A robot arm's hollow foot must be shut from below by a part that also holds the arm's supply socket.
- The foot's underside has a recess Ø108, 6 mm deep, round a central opening of Ø88.
- The recess floor has three M3 threads, evenly spaced on a 97 mm circle. Cap heads are 3 mm high.
- The foot bolts down flat, so nothing but the socket may stand below its underside.
- The socket fits a 22.5 mm panel hole on the arm's axis, with a nut 26 mm across flats inside the foot.
- People pull on the plug by hand.
- Quantity: 100 a year, indoors.

The job is a lid with four holes, so it is a flat disc, laser cut from 5052-H32 aluminium sheet with no further forming.

Thickness is settled by the recess. At 2 mm, plus 3 mm of screw head, the stack takes 5 of the 6 mm and stays 1 mm inside the foot's underside. The disc is Ø107.4, so it drops into the Ø108 recess with 0.3 mm all round and rests on the ledge outside the Ø88 opening.

Three 3.4 mm holes on the 97 mm circle take the M3 screws. They sit over the ledge, so tightening them doesn't bend the sheet. The socket goes through the 22.5 mm hole in the centre, and its nut spreads a pull on the plug over the sheet round the hole.

The model, in build123d:

```python
"""Foot plate, drawn where it sits in the foot: z is up, and z = 0 lies 24 above the foot's underside."""

import math
from collections import namedtuple
from build123d import *

Z = Vector(0, 0, 1)
CLEAR = {2.5: 2.9, 3: 3.4, 4: 4.5, 5: 5.5, 6: 6.6, 8: 9, 10: 11}
CAP_HEAD = {2.5: 4.5, 3: 5.5, 4: 7, 5: 8.5, 6: 10, 8: 13, 10: 16}
RELIEF = 2
PANEL_HOLE = 22.5
FOOT_H = 24
FOOT_RECESS = (108, 6)
FOOT_PLATE_T = 2
FOOT_PLATE_PCD = 97


def polar(r, angle, z=0):
    return Vector(r * math.cos(math.radians(angle)), r * math.sin(math.radians(angle)), z)


def spaced(count, start=0):
    return [start + k * 360 / count for k in range(count)]


def outline(points, plane=Plane.XY):
    """A face through corners (x, y) or (x, y, radius)."""
    with BuildSketch() as sketch:
        with BuildLine():
            Polyline(*[p[:2] for p in points], close=True)
        make_face()
        for x, y, r in (p for p in points if len(p) > 2):
            fillet(sketch.vertices().sort_by_distance((x, y, 0))[0], r)
    face = sketch.face()
    return plane * (face if face.normal_at().Z > 0 else -face)


def rounded(w, h, r):
    return outline([(-w / 2, -h / 2, r), (w / 2, -h / 2, r), (w / 2, h / 2, r), (-w / 2, h / 2, r)])


def level(z):
    return Plane.XY.offset(z)


Bore = namedtuple("Bore", "at along d depth through tap tap_depth sink recess reamed fine", defaults=(True, 0, 0, 0, None, False, 0))


def plain(at, along, d, depth, **more):
    return Bore(Vector(at), Vector(along), d, depth, **more)


def cleared(at, along, m, depth, recess=0):
    return plain(at, along, CLEAR[m], depth, recess=(CAP_HEAD[m] + (1 if m < 8 else 2), recess) if recess else None)


def bore_shape(b):
    r = b.d / 2
    rows = [(b.tap / 2 or r, 0)]
    if b.sink:
        rows = [(b.sink / 2, 0), (r, b.sink / 2 - r)]
    if b.recess:
        rows = [(b.recess[0] / 2, 0), (b.recess[0] / 2, b.recess[1]), (r, b.recess[1])]
    if b.through:
        rows += [(rows[-1][0], b.depth), (0, b.depth)]
    else:
        rows += [(b.tap / 2, b.tap_depth), (r, b.tap_depth)] * bool(b.tap) + [(r, b.depth), (0, b.depth + r / math.tan(math.radians(59)))]
    section = Face(Wire.make_polygon([(0, 0, 0), *[(x, 0, z) for x, z in rows]]))
    return Plane(b.at, z_dir=b.along) * Solid.revolve(section, 360, Axis.Z)


def drill(bores):
    add([bore_shape(b) for b in bores], mode=Mode.SUBTRACT)


Sheet = namedtuple("Sheet", "t plane corners flanges bores windows", defaults=((), (), ()))


def flange_frame(f):
    """In the parent panel: x across the bend, y along it, from a."""
    run = (Vector(f.b) - Vector(f.a)).normalized()
    return Plane(f.a, x_dir=(run.Y, -run.X, 0), z_dir=Z).location


def flange_width(f):
    return math.dist(f.a, f.b)


def bend_axis_height(f, t):
    return t + f.radius if f.angle > 0 else -f.radius


def flange_turn(f, t):
    h = bend_axis_height(f, t)
    return Pos(0, 0, h) * Rot(0, -f.angle, 0) * Pos(0, 0, -h)


def panel_face(corners, t, flanges, windows=()):
    """A flat panel (corners, or a face), with its windows (a face, or x, y, width, height, radius) and a relief beside each flange."""
    with BuildSketch() as panel:
        add(corners if isinstance(corners, Face) else outline(corners))
        for f in flanges:
            relief = max(RELIEF, t)
            with Locations(flange_frame(f) * Pos(0, -relief)):
                Rectangle(2 * t + 1, flange_width(f) + 2 * relief, align=Align.MIN, mode=Mode.SUBTRACT)
        if windows:
            add([w if isinstance(w, Face) else Pos(w[0], w[1]) * rounded(*w[2:]) for w in windows], mode=Mode.SUBTRACT)
    return panel.faces().sort_by(SortBy.AREA)[-1]


def flange_face(f, t):
    return panel_face([(0, 0), (f.length, 0), (f.length, flange_width(f)), (0, flange_width(f))], t, f.flanges)


def fold(sheet):
    """Extrudes the first panel, then bend and panel of each flange."""
    extrude(sheet.plane * panel_face(sheet.corners, sheet.t, sheet.flanges, sheet.windows), sheet.t, dir=sheet.plane.z_dir)
    todo = [(sheet.plane.location, f) for f in sheet.flanges]
    for parent, f in todo:
        root, w = parent * flange_frame(f), flange_width(f)
        edge = root * Face(Wire.make_polygon([(0, 0, 0), (0, w, 0), (0, w, sheet.t), (0, 0, sheet.t)]))
        hinge = Axis((0, 0, bend_axis_height(f, sheet.t)), (0, -math.copysign(1, f.angle), 0)).located(root)
        revolve(edge, hinge, abs(f.angle))
        panel = root * flange_turn(f, sheet.t)
        extrude(panel * flange_face(f, sheet.t), sheet.t, dir=Plane(panel).z_dir)
        todo += [(panel, child) for child in f.flanges]
    if sheet.bores:
        drill(sheet.bores)


FOOT_PLATE_Z = FOOT_RECESS[1] - FOOT_H - FOOT_PLATE_T


def foot_plate_screws():
    return [cleared(polar(FOOT_PLATE_PCD / 2, a, FOOT_PLATE_Z), Z, 3, FOOT_PLATE_T) for a in spaced(3)]


def foot_plate_sheet():
    socket = plain(Z * FOOT_PLATE_Z, Z, PANEL_HOLE, FOOT_PLATE_T)
    return Sheet(FOOT_PLATE_T, level(FOOT_PLATE_Z), Face(Wire.make_circle(FOOT_RECESS[0] / 2 - 0.3)), bores=[socket, *foot_plate_screws()])


with BuildPart() as plate:
    fold(foot_plate_sheet())

result = plate.part
```
